Each wheel of a six-wheeled carrier turns in two taper roller bearings outside a grease-filled gear case. We need the part that holds them to the case, 360 a year, as light as is sensible.

Stations run outward from the case's outer face, z = 0. The case has a 90 mm bore through its 16 mm wall and eight M8 threads on a 120 mm circle. Other screws sit on a 152 mm circle in 13 mm seats and must stay reachable. The 30207 cup (72 mm) backs at z = 6.25 and extends inward. The 30208 cup (80 mm) backs at z = 74.25 and extends outward, with an 80 x 10 mm seal beyond it. The wheel's flange begins at z = 111.

At full bump the tyre brings 5.8 kN up at z = 133. Turning adds 1.4 kN sideways at 330 mm radius. Mud and water reach it from outside.

Taking both loads together, the moment at the case is 5.8 × 133 + 1.4 × 330 = 1,230 N m. A barrel 96 mm outside and 64 mm inside sees only about 18 MPa, so 6061-T6 will do and saves weight. Every feature but the screw holes is round, so it is turned from hollow bar.

The 138 mm flange stays 0.5 mm inside the neighbouring screw seats. Its most loaded M8 takes 4 × 1,230 / (8 × 0.12) = 5.1 kN.

The cup seats are 0.06 mm under size for a press fit. The outer seat runs on to the end at z = 106, so one bore holds cup and seal. Behind the 30208 the shoulder is opened to 70 mm for 5 mm to clear the cage, then narrows to 64 mm.

A pilot reaches 14 mm into the case. Its groove squeezes a 3 mm O-ring by a fifth, to keep grease in and water out.

The model, in CadQuery:

```python
"""Hub carrier."""

import math
import cadquery as cq


def sin(a):
    return math.sin(math.radians(a))


def cos(a):
    return math.cos(math.radians(a))


def circle_of(count, d, start=0):
    return [(d / 2 * cos(start + 360 * k / count), d / 2 * sin(start + 360 * k / count)) for k in range(count)]


TAPER_30207, TAPER_30208 = (35, 72, 18.25, 15), (40, 80, 19.75, 16)  # bore, outside, width, cup
CUP_FIT = 0.06
CASE_FLOOR = 623
CASE_OUT = 639
CARRIER_PILOT, CARRIER_FLANGE, CARRIER_END, CARRIER_SCREWS = 90, 10, 745, circle_of(8, 120, 22.5)
HUB_INNER, HUB_OUTER = 627, 733  # the back faces of the two cones
CLEAR = {3: 3.4, 5: 5.5, 6: 6.6, 8: 9, 10: 11, 12: 12.2}


def steps(datum, *corners):
    """The half section of a round piece from (diameter, station) or (diameter, station, chamfer), as (radius, z)."""
    points, section = [cq.Vector(c[0] / 2, c[1] - datum) for c in corners], []
    for k, (p, c) in enumerate(zip(points, corners)):
        beside = (points[k - 1], points[(k + 1) % len(points)])
        section += [p + (q - p).normalized() * c[2] for q in beside] if len(c) == 3 else [p]
    return [(p.x, p.y) for p in section]


def groove(d, station, floor, width):
    return (d, station - width / 2), (floor, station - width / 2), (floor, station + width / 2), (d, station + width / 2)


INNER_SEAT, OUTER_SEAT = (size[1] - CUP_FIT for size in (TAPER_30207, TAPER_30208))
INNER_CUP, OUTER_CUP = HUB_INNER + TAPER_30207[2], HUB_OUTER - TAPER_30208[2]
CARRIER_RING, CARRIER_GROOVE = CASE_OUT - 6, (85.2, 4.2)  # for an O-ring 84 x 3
CUP_SHOULDERS = (64, 70)
CAGE_ROOM = 5
CARRIER_SECTION = steps(
    CASE_OUT, (INNER_SEAT, CASE_FLOOR + 2, 1), (CARRIER_PILOT - 0.05, CASE_FLOOR + 2, 1), *groove(CARRIER_PILOT - 0.05, CARRIER_RING, *CARRIER_GROOVE),
    (CARRIER_PILOT - 0.05, CASE_OUT), (138, CASE_OUT, 0.5),
    (138, CASE_OUT + CARRIER_FLANGE, 1), (96, CASE_OUT + CARRIER_FLANGE, 2), (96, CARRIER_END, 2), (OUTER_SEAT, CARRIER_END, 1),
    (OUTER_SEAT, OUTER_CUP), (CUP_SHOULDERS[1], OUTER_CUP), (CUP_SHOULDERS[1], OUTER_CUP - CAGE_ROOM), (CUP_SHOULDERS[0], OUTER_CUP - CAGE_ROOM - 3),
    (CUP_SHOULDERS[0], INNER_CUP), (INNER_SEAT, INNER_CUP))


def make_hub_carrier():
    screws = cq.Workplane("XY").pushPoints(CARRIER_SCREWS).circle(CLEAR[8] / 2).extrude(CARRIER_FLANGE)
    return cq.Workplane("XZ").polyline(CARRIER_SECTION).close().revolve(360, (0, 0), (0, 1)).cut(screws)


result = make_hub_carrier()
```
